Door of a toy car, 100,000 a year. Coordinates in mm: x left of centre, y behind the front axle, z up.

- Outside: the cabin's styled surface. Seam through (y, z) = (62, 33), (83, 48), (102, 60), (122, 66), (140, 70), (143.5, 46), (144, 13), (63, 9), with 0.6 gaps.
- Hinge: upright 2 mm pin at x 69, y 147.3, between lugs at z 25.2 and 42.2.
- As the car opens, a screw head at x 58 rises on a 25 mm arc about (y 90, z 24), and must push the door about 3 degrees open.
- A tension spring shuts it, about 0.8 N, hooked on a shouldered screw at (y 128, z 50), its line at x 49.
- Pulled by hand it may swing 20 degrees. The body offers a rib for a stop: rear face at y 132.2, out to x 51, z 27.5 to 43.
- A pull at the front edge, 85 from the pin, reaches that rib about fourfold.

The pin stands outside the cabin's surface, so the door needs a strap that reaches out to it. I mould skin, strap and knuckle as one piece of ABS, 2 mm thick in the skin. The knuckle is 6 mm thick with a 2.15 mm hole, and fills the space between the lugs with 0.2 mm of play at each end. The strap is hollowed from inside and has a shallow sunk panel outside. Its rear wall follows the slant of the seam: an upright wall at y 143.7 would leave only 0.2 to 0.5 mm to the panel behind instead of 0.6. So the strap ends flush with the skin's edge, 0.3 in front of the seam's line: at y 143.5 at z 25 and at y 143.2 at z 45. If it ended further forward, the skin's edge would stand out behind it and trap the mould's steel under the knuckle. The wall leans rearward by 0.6 degrees on its way out to the knuckle, so that this steel draws inward, and the hollow leaves it at least 1.6 mm thick.

The screw head moves in a plane and doesn't push outward by itself. So the inside carries a curved rib along its arc that rises 2.2 mm between z 25 and 42. About 45 mm from the pin, that opens the door by nearly 3 degrees.

For the stop, two arms 1.8 mm thick reach inward from the strap at z 30.5 and 40 and land on the rib together after 20 degrees. Two share the load because a pull arrives there fourfold. Their roots are rounded by 0.4 mm. A boss behind the skin takes the spring's screw.

The part in build123d (millimetres):

```python
"""Left door."""

import cmath
import functools
import math
from build123d import *

DRAFT, LEAST_DRAFT, SHUT_OFF = 1, 0.6, 3.2  # the last is the lean of an edge where steel shuts on steel
CORNER, ROOT = 0.8, 0.4  # inside radius where two walls meet, and at the root of a rib or boss
PANEL = 2
SEAM = 0.3  # each panel stands back this far from the seam's line
PLAY = 0.15  # across a running fit
PILOT = 2.1
BOSS = 5.6
END_PLAY = 0.2
SKINS = {
    "bonnet": [
        [(0, -74.5, 0), (21, -73.5, 0), (35.5, -69.5, -1), (65.5, -53, -6), (72, -42, -9), (76, -32, -13), (76, -23.5, -15), (76, -17, -18), (76.5, -12, -20)],
        [(0, -74, 14.5), (20, -73.5, 15), (35, -69.5, 15.5), (66.5, -51.5, 15.5), (72.5, -40, 12.5), (75, -30, 9.5), (75.5, -22.5, 4), (76, -15.5, -6), (76.5, -11, -20)],
        [(0, -72.5, 28.5), (18, -72, 29), (33, -67.5, 30.5), (65.5, -49.5, 30), (72, -38, 28.5), (74.5, -28.5, 26.5), (75, -22, 19.5), (75.5, -15.5, 5), (76.5, -10, -20)],
        [(0, -67.5, 42.5), (16.5, -67, 43.5), (28.5, -62.5, 45.5), (63.5, -44.5, 44), (71.5, -34.5, 43), (74.5, -26.5, 39.5), (74.5, -22, 33.5), (75, -14.5, 13), (76.5, -9, -20)],
        [(0, -53, 56.5), (18.5, -51, 56), (28.5, -48, 58.5), (58.5, -35.5, 58), (69, -28, 56.5), (73, -23.5, 53.5), (74.5, -18.5, 44.5), (75, -11.5, 24), (77, -6.5, -20)],
        [(0, -30, 69), (22, -29, 68), (33, -27.5, 66.5), (55, -21, 66), (64.5, -17.5, 65.5), (72, -15, 63), (74.5, -12.5, 54), (75.5, -7, 28), (77, -4, -20)],
        [(0, -5.5, 73), (21.5, -4.5, 72), (37, -2.5, 69), (48, -1, 67), (60.5, 0.5, 67), (71.5, -0.5, 66), (75.5, -0.5, 58.5), (76.5, 0, 29.5), (78, 0.5, -20)],
        [(0, 14.5, 72), (21.5, 16, 71.5), (40, 16.5, 68), (44, 15.5, 66.5), (56, 16.5, 64), (68, 18, 59.5), (75, 18.5, 50.5), (77, 15, 27.5), (78.5, 12, -20)],
        [(0, 31.5, 72), (21.5, 31.5, 71.5), (38, 31.5, 68.5), (43, 30.5, 67), (52.5, 31.5, 62), (63, 31.5, 53), (73, 32, 41.5), (76.5, 32, 23), (77.5, 32.5, -20)],
        [(0, 49.5, 71.5), (20, 49.5, 71), (36.5, 49, 68.5), (44.5, 48.5, 65.5), (52, 47.5, 59), (59, 47.5, 49.5), (65, 48, 37.5), (67, 48.5, 21.5), (68, 49, -20)],
        [(0, 68, 71.5), (19, 68, 71), (35, 68, 68.5), (44.5, 68, 64), (52.5, 68, 58), (56.5, 68, 48), (59, 68, 37), (59.5, 68, 20.5), (61, 68, -20)],
    ],
    "cabin": [
        [(0, 6, 63.5), (15, 6, 63.5), (35, 6, 59), (43.5, 6, 52.5), (51.5, 6, 42), (56, 6, 24), (58, 6, 0)],
        [(0, 22, 76.5), (15.5, 22, 76), (35, 22, 72.5), (44, 22, 64.5), (53.5, 22, 49.5), (58.5, 22, 26), (60.5, 22, 0)],
        [(0, 48, 88.5), (15, 48, 87.5), (32.5, 48, 85), (44, 48, 75), (57, 48, 54.5), (61.5, 48, 28.5), (62.5, 48, 0)],
        [(0, 76, 96.5), (14.5, 76, 95.5), (30, 76, 94), (44, 76, 85.5), (59, 76, 62), (62.5, 76, 30.5), (63, 76, 0)],
        [(0, 108, 99), (17, 108, 98), (35.5, 108, 97), (48, 108, 88.5), (58.5, 108, 66.5), (61.5, 108, 32.5), (62.5, 108, 0)],
        [(0, 140, 99.5), (19.5, 140, 98.5), (42, 140, 97.5), (52.5, 140, 88.5), (57.5, 140, 68.5), (58.5, 140, 34.5), (60, 140, 0)],
        [(0, 168, 98.5), (20, 168, 98), (43, 168, 97.5), (55.5, 168, 89.5), (60, 168, 71), (59.5, 168, 34.5), (61, 168, 0)],
        [(0, 194, 97.5), (19.5, 194, 96.5), (40.5, 194, 95.5), (54.5, 194, 87.5), (59.5, 194, 69), (59.5, 194, 35), (60.5, 194, 0)],
        [(0, 214, 94.5), (17.5, 214, 94), (35, 214, 92), (48.5, 214, 83.5), (55.5, 214, 65.5), (57, 214, 33), (58, 214, 0)],
        [(0, 234, 82), (15.5, 234, 82), (29, 234, 79.5), (41, 234, 71.5), (47, 234, 56.5), (50.5, 234, 28.5), (51.5, 234, 0)],
    ],
    "haunch": [
        [(0, 152, 0), (26, 152, 0), (51.5, 152.5, 0), (71, 154, -1), (78.5, 159, -3), (82.5, 165.5, -7), (83.5, 175, -13), (84, 186.5, -20)],
        [(0, 153.5, 25.5), (26, 153.5, 25.5), (51.5, 153.5, 25.5), (71, 155, 25.5), (78.5, 160, 24.5), (82, 167, 17.5), (83, 176.5, 3.5), (84, 190, -20)],
        [(0, 153.5, 53), (26, 153.5, 53), (51.5, 153.5, 53), (71, 155, 53.5), (78.5, 160, 51.5), (81.5, 167, 45), (82.5, 178.5, 25.5), (84, 193.5, -20)],
        [(0, 161.5, 77), (25, 162, 77), (51, 162, 77.5), (69.5, 163.5, 76), (77.5, 167, 72), (81, 173, 63.5), (82.5, 184, 34.5), (84.5, 197, -20)],
        [(0, 184, 88), (24, 184, 88.5), (47, 184.5, 88.5), (64.5, 183.5, 88), (75.5, 185.5, 85), (80.5, 188.5, 75.5), (82.5, 194.5, 39), (84.5, 200.5, -20)],
        [(0, 214.5, 89.5), (20, 213.5, 90), (38, 211.5, 90.5), (52, 208, 89.5), (71.5, 209, 85.5), (80.5, 209, 76.5), (83, 207, 39), (84.5, 205, -20)],
        [(0, 242, 85.5), (17, 241, 86), (32, 238.5, 86), (44.5, 235, 85.5), (68, 231, 81), (80, 227.5, 70.5), (83.5, 218, 36.5), (85, 209, -20)],
        [(0, 264, 75.5), (17.5, 263, 76), (32.5, 260, 76), (48, 255, 74), (69, 247, 69), (80.5, 238.5, 56.5), (83, 225, 29.5), (84.5, 213, -20)],
        [(0, 269.5, 56.5), (18, 268.5, 56.5), (35, 264.5, 56.5), (51.5, 259, 54), (70, 249.5, 48.5), (80, 240, 40), (83, 227.5, 16), (84.5, 216.5, -20)],
        [(0, 270, 28.5), (19, 269, 28.5), (36.5, 265, 29), (52.5, 259, 27), (70.5, 250, 24.5), (80.5, 240.5, 15), (83, 229.5, 0.5), (84.5, 219, -20)],
        [(0, 271, 0), (20, 269.5, 0), (37.5, 265.5, -2), (53.5, 259.5, -4), (72, 250.5, -7), (81, 240.5, -12), (83, 231, -16), (84, 221.5, -20)],
    ],
}
BONNET_RIB = 1.2
BONNET_CHANNEL = 0.8
FENDER_RISE = 0.5
HAUNCH_STEP = 0.8
DOOR_TIP = (62.4, 33)
DOOR_TOP = (139.8, 70)
HINGE_LINE = 46.3
BELT_SEAM = [(83.4, 48), (102, 60.4, 60), (121.5, 66.2, 80), DOOR_TOP]
DOOR_REAR = [(143.5, HINGE_LINE), (144, 13.2)]
DOOR_FOOT = (63.3, 9.3)
LIFT_TRAVEL = 68  # of the cross shaft; the rear body pitches by 15 degrees
CROSS_SHAFT, LEVER_PIN, LEVER_TAIL = (90, 24), (57, 28), 25
PUSH_X = 48.6
PUSH_HUB = 7
WASHER_HEAD_H = 2.2
HINGE_AT = (69, 147.3)
KNUCKLE = 6
DOOR_PIN = 2
LOWER_LUG, UPPER_LUG = (22, 25.2), (42.2, HINGE_LINE - SEAM)
STRAP_Z, STRAP_PLAN = (25.4, 44.6), [(55, 105), (59.5, 105), (70.2, 143.9), (55, 143.6)]  # strap_end trims the plan's rear
STRAP_PANEL, STRAP_PANEL_DEPTH = [(117, 28), (141, 28), (141, 42.2), (117, 42.2)], 0.5
SPRING_X = 49.1
SPRING_ON_DOOR = (128, 50)
SHOULDER_L = 4.8
SHOULDER_THREAD = 5.5
RAMP_RISE, RAMP_Z = 2.3, (25, 42)
DOOR_SWING = 20
DOOR_ARMS_Z, DOOR_ARM_T, DOOR_ARM_TIP, DOOR_STOP_X, DOOR_STOP_Y = (30.5, 40), 1.8, (43.5, 142.9), 51, 132.2


def spot(axis, uv, w):
    u, v = (uv.real, uv.imag) if isinstance(uv, complex) else uv[:2]
    return Vector(*{"x": (w, u, v), "y": (u, w, v), "z": (u, v, w)}[axis])


def polar(origin, length, degrees):
    return origin[0] + length * math.cos(math.radians(degrees)), origin[1] + length * math.sin(math.radians(degrees))


def bearing(a, b):
    return math.degrees(math.atan2(b[1] - a[1], b[0] - a[0]))


def slope(degrees):
    return math.tan(math.radians(degrees))


def rectangle(u0, u1, v0, v1, r=0):
    return [(u0, v0, r), (u1, v0, r), (u1, v1, r), (u0, v1, r)]


def chain(bends, axis, w):
    """A closed wire of arcs (start, middle, end) and the straights between them."""
    edges = []
    for (a, mid, b), (following, _, _) in zip(bends, bends[1:] + bends[:1]):
        if abs(b - a) > 1e-6:
            edges.append(Edge.make_three_point_arc(*(spot(axis, p, w) for p in (a, mid, b))))
        edges.append(Edge.make_line(spot(axis, b, w), spot(axis, following, w)))
    return Wire(edges)


def polygon(corners, axis, w, inset=0):
    """An outline through corners (u, v, radius), moved inward by inset."""
    points, bends = [complex(*c[:2]) for c in corners], []
    after = points[1:] + points[:1]
    sense = math.copysign(1, sum((a.conjugate() * b).imag for a, b in zip(points, after)))
    for corner, before, p, beyond in zip(corners, points[-1:] + points, points, after):
        a, b = (p - before) / abs(p - before), (beyond - p) / abs(beyond - p)
        half = cmath.phase(b / a) / 2
        left = 1j * a * cmath.exp(1j * half)
        p += sense * left * inset / math.cos(half)
        r = max(corner[2] - inset * math.copysign(1, half * sense), 0.1) if corner[2:] and corner[2] else 0
        cut = r * abs(math.tan(half))
        bends.append((p - a * cut, p + math.copysign(r, half) * left * (1 / math.cos(half) - 1), p + b * cut))
    return chain(bends, axis, w)


def prism(corners, axis, w0, w1, draft=0, inset=0, shape=polygon):
    """An outline extruded from w0 to w1, narrowing by the draft."""
    base = shape(corners, axis, w0, inset)
    if not draft:
        return Solid.extrude(Face(base), spot(axis, (0, 0), w1 - w0))
    return Solid.make_loft([base, shape(corners, axis, w1, inset + abs(w1 - w0) * slope(draft))], ruled=True)


def post(d, axis, at, w0, w1, draft=DRAFT):
    """A round post, d across at w0, narrowing by the draft."""
    base = Plane(spot(axis, at, w0), z_dir=spot(axis, (0, 0), w1 - w0))
    if not draft:
        return Solid.make_cylinder(d / 2, abs(w1 - w0), base)
    return Solid.make_cone(d / 2, d / 2 - abs(w1 - w0) * slope(draft), abs(w1 - w0), base)


def bore(d, axis, at, w0, w1):
    return post(d, axis, at, w0, w1, 0)


def pilot(axis, at, w0, w1):
    """The cored hole of a tapping screw, which enters at w0."""
    return post(PILOT + 0.05, axis, at, w0, w1, 0.5)


def block(x0, x1, y0, y1, z0, z1):
    return prism(rectangle(x0, x1, y0, y1), "z", z0, z1)


def inside_corners(part):
    """The sharp inside edges of a moulding, but for those of steps too low for a radius."""
    found, beside = ShapeList(), {}
    for face in part.faces():
        area = face.area
        for edge in face.edges():
            if area > CORNER * edge.length:
                normal = face.normal_at(edge @ 0.5)
                if edge in beside and normal.cross(beside[edge]).dot(edge % 0.5) < -0.7:
                    found.append(edge)
                beside[edge] = normal
    return found


@functools.cache
def weights(count, t):
    """How much each of count control points draws a cubic spline at t, 0 to count - 3."""
    knots, span = [0] * 3 + list(range(count - 2)) + [count - 3] * 3, min(max(int(t), 0), count - 4) + 3
    shares = {span: 1.0}
    for degree in (1, 2, 3):
        rise = {k: (t - knots[k]) / (knots[k + degree] - knots[k]) for k in shares}
        shares = {k: shares.get(k, 0) * rise.get(k, 0) + shares.get(k + 1, 0) * (1 - rise.get(k + 1, 0)) for k in range(span - degree, span + 1)}
    return tuple(shares.items())


def skin_point(name, across, along):
    """across counts columns from the centre line, along counts rows."""
    rows = SKINS[name]
    last, total = len(rows[0]) - 1, [0, 0, 0]
    for i, a in weights(len(rows), along):
        for j, b in weights(2 * last + 1, across + last - 1):
            x, y, z = rows[i][abs(j - last)]
            total = [t + a * b * c for t, c in zip(total, (math.copysign(x, j - last), y, z))]
    return Vector(*total)


def under_skin(name, across, along, depth):
    p = skin_point(name, across, along)
    normal = (skin_point(name, across + 0.001, along) - p).cross(skin_point(name, across, along + 0.001) - p)
    return p - normal.normalized() * depth


def ease(t, start, end):
    f = min(max((t - start) / (end - start), 0), 1)
    return f * f * (3 - 2 * f)


def relief(name, across, along):
    """Height of the ribs and creases over the smooth skin."""
    if name == "haunch":
        return -HAUNCH_STEP * ease(across, 3.08, 2.92) * ease(along, 6, 4.6) * (0.25 + 0.75 * ease(along, 0.8, 1.8))
    brow = ease(along, 1.72, 1.92) * ease(along, 6.3, 5.2)
    rib = BONNET_RIB * ease(abs(across - 1), 0.2, 0.03) * ease(along, 3.3, 5.6)
    channel = BONNET_CHANNEL * ease(across, 1.9, 2.1) * ease(across, 3.08, 2.9)
    fender = FENDER_RISE * ease(across, 2.9, 3.08) * ease(across, 4.6, 3.2)
    return rib + (fender - channel) * brow


def stations(end, step, fine=()):
    """Steps from 0 to end, closer near the creases."""
    out = [0]
    while out[-1] < end:
        out.append(out[-1] + min([step] + [0.055 + 0.4 * max(abs(out[-1] - f) - 0.14, 0) for f in fine]))
    return [t * end / out[-1] for t in out]


CREASES = {"bonnet": ((1, 2, 3), (1.82,)), "haunch": ((3,), ())}


@functools.cache
def skin(name, depth=0):
    """The solid under a skin, lofted through its sections; depth moves the surface inward, and leaves the creases off."""
    creased = name in CREASES and not depth
    fine_across, fine_along = CREASES[name] if creased else ((), ())
    half = stations(len(SKINS[name][0]) - 2, 0.34, fine_across)
    end = len(SKINS[name]) - 3
    columns, rows, sections = [-u for u in half[:0:-1]] + half, stations(end, 0.25, (-0.2, *fine_along, end + 0.2)), []
    for v in rows:
        points = [under_skin(name, u, v, depth - (relief(name, u, v) if creased else 0)) for u in half]
        if v in (rows[0], rows[-1]):  # the end sections are flat
            normal = (points[-1] - points[0]).cross(Vector(1, 0, 0)).normalized()
            along = Vector(0, 0, 1) if abs(normal.Z) > abs(normal.Y) else Vector(0, 1, 0)
            points = [p - along * (normal.dot(p - points[0]) / normal.dot(along)) for p in points]
        points = [Vector(-p.X, p.Y, p.Z) for p in points[:0:-1]] + [Vector(0, points[0].Y, points[0].Z)] + points[1:]
        sections.append(Wire([Edge.make_spline(points, parameters=columns), Edge.make_line(points[-1], points[0])]))
    return Solid.make_loft(sections)


LEVER_ANGLE = bearing(LEVER_PIN, CROSS_SHAFT)


def panel_prism(corners):
    return prism(corners, "x", SEAM, 95, LEAST_DRAFT, SEAM - 55 * slope(LEAST_DRAFT))


PUSHER_X = PUSH_X + PUSH_HUB + END_PLAY + WASHER_HEAD_H
DOOR_BOSS_X = SPRING_X + SHOULDER_L / 2


def door_ramp():
    """The rib on which the lever's tail screw pushes the door open."""
    path = [polar(CROSS_SHAFT, LEVER_TAIL + 0.5, LEVER_ANGLE + turn) for turn in (-6, 21, 48, LIFT_TRAVEL + 6)]
    sides = [[polar(p, half, bearing(CROSS_SHAFT, p)) for p in path] for half in (0.8, -0.8)]
    rib = prism(sides[0] + sides[1][::-1], "x", PUSHER_X - RAMP_RISE, 64, -LEAST_DRAFT)
    return rib & prism([(PUSHER_X, 10), (PUSHER_X, RAMP_Z[0]), (PUSHER_X - RAMP_RISE + 0.1, RAMP_Z[1]), (PUSHER_X - RAMP_RISE + 0.1, 55), (66, 55), (66, 10)], "y", 90, 125)


def door_arm(z):
    """Reaches in from the strap; its front edge lands on the tub's rib when the door is pulled wide."""
    (x, y), edge = DOOR_ARM_TIP, [(DOOR_STOP_X - 3.5, DOOR_STOP_Y + 0.05), (HINGE_AT[0] + 4, DOOR_STOP_Y + 0.05)]
    shut = [polar(HINGE_AT, math.dist(HINGE_AT, p), bearing(HINGE_AT, p) - DOOR_SWING) for p in edge]
    plan = prism([(x, y), *shut, (HINGE_AT[0], y + 0.4)], "z", z - 2, z + 2)
    return plan & prism(rectangle(120, 150, z - DOOR_ARM_T / 2, z + DOOR_ARM_T / 2), "x", HINGE_AT[0], x - 1, LEAST_DRAFT)


def strap_prism(outline):
    return prism(outline, "x", HINGE_AT[0] + KNUCKLE / 2, 40, -SHUT_OFF)  # spreads from the knuckle toward the door for the mould's shut-off


def strap_end():
    """All that lies before the strap's rear wall. It follows the seam, flush with the skin's edge, and leans so that the steel under the knuckle draws inward."""
    (_, top), (_, foot) = DOOR_REAR
    return prism([(100, top), *DOOR_REAR, (100, foot)], "x", 50, 75, -LEAST_DRAFT, SEAM + 7 * slope(LEAST_DRAFT))


def strap_hollow():
    """Thins the strap from inside, and rounds the roots of the door's arms."""
    mouth = STRAP_PLAN[0][0]
    with BuildPart() as hollow:
        add(Pos(X=-2.2) * (prism(STRAP_PLAN, "z", 15, 50) & prism(rectangle(119, STRAP_PLAN[2][1] - 2.2, STRAP_Z[0] + 1.6, STRAP_Z[1] - 1.4), "x", 54, 75, DRAFT)))
        fillet(hollow.edges().filter_by(lambda edge: edge.center().X > mouth), CORNER)
        add([door_arm(z) for z in DOOR_ARMS_Z], mode=Mode.SUBTRACT)
        at_arms = hollow.edges().filter_by(lambda edge: edge.center().X > mouth and any(abs(edge.center().Z - z) < 1 for z in DOOR_ARMS_Z))
        crests = inside_corners(hollow.part)
        fillet(at_arms.filter_by(lambda edge: edge not in crests), ROOT)
    return hollow.part


def strap_panel():
    """The shallow panel sunk into the hinge strap."""
    front, rear = STRAP_PLAN[1:3]
    floor = [(x - STRAP_PANEL_DEPTH, y) for x, y in (front, rear)]
    return prism(floor + [(75, rear[1]), (75, front[1])], "z", 15, 50) & prism(STRAP_PANEL, "x", 76, 58, DRAFT)


def door_outside():
    x, y = HINGE_AT
    with BuildPart() as outside:
        add(panel_prism([DOOR_TIP, *BELT_SEAM, *DOOR_REAR, DOOR_FOOT]))
        add(skin("cabin"), mode=Mode.INTERSECT)
        add((prism(STRAP_PLAN, "z", 15, 50) & strap_prism(rectangle(100, 150, *STRAP_Z)) & strap_end()) - strap_panel())
        add(prism([(x - 2.7, y - 5), (x + 1.3, y - 5), (x + 1.3, y), (x - 2.7, y - 0.6)], "z", LOWER_LUG[1] + END_PLAY, UPPER_LUG[0] - END_PLAY))
        add(bore(KNUCKLE, "z", HINGE_AT, LOWER_LUG[1] + END_PLAY, UPPER_LUG[0] - END_PLAY))
    return outside.part


def door_inside():
    with BuildPart() as inside:
        add(skin("cabin", PANEL) & block(-30, 90, 40, 175, 1, 95))
        add([door_ramp()] + [door_arm(z) for z in DOOR_ARMS_Z], mode=Mode.SUBTRACT)
        add(strap_hollow())
        add(post(BOSS, "x", SPRING_ON_DOOR, DOOR_BOSS_X, 62, -DRAFT) - pilot("x", SPRING_ON_DOOR, DOOR_BOSS_X, DOOR_BOSS_X + SHOULDER_THREAD + 0.6), mode=Mode.SUBTRACT)
    return inside.part


def door_pin_hole():
    return bore(DOOR_PIN + PLAY, "z", HINGE_AT, LOWER_LUG[1], UPPER_LUG[0])


@functools.cache
def make_left_door():
    with BuildPart() as door:
        add(door_outside())
        add(door_inside(), mode=Mode.SUBTRACT)
        add(door_pin_hole(), mode=Mode.SUBTRACT)
    return door.part


result = make_left_door()
```
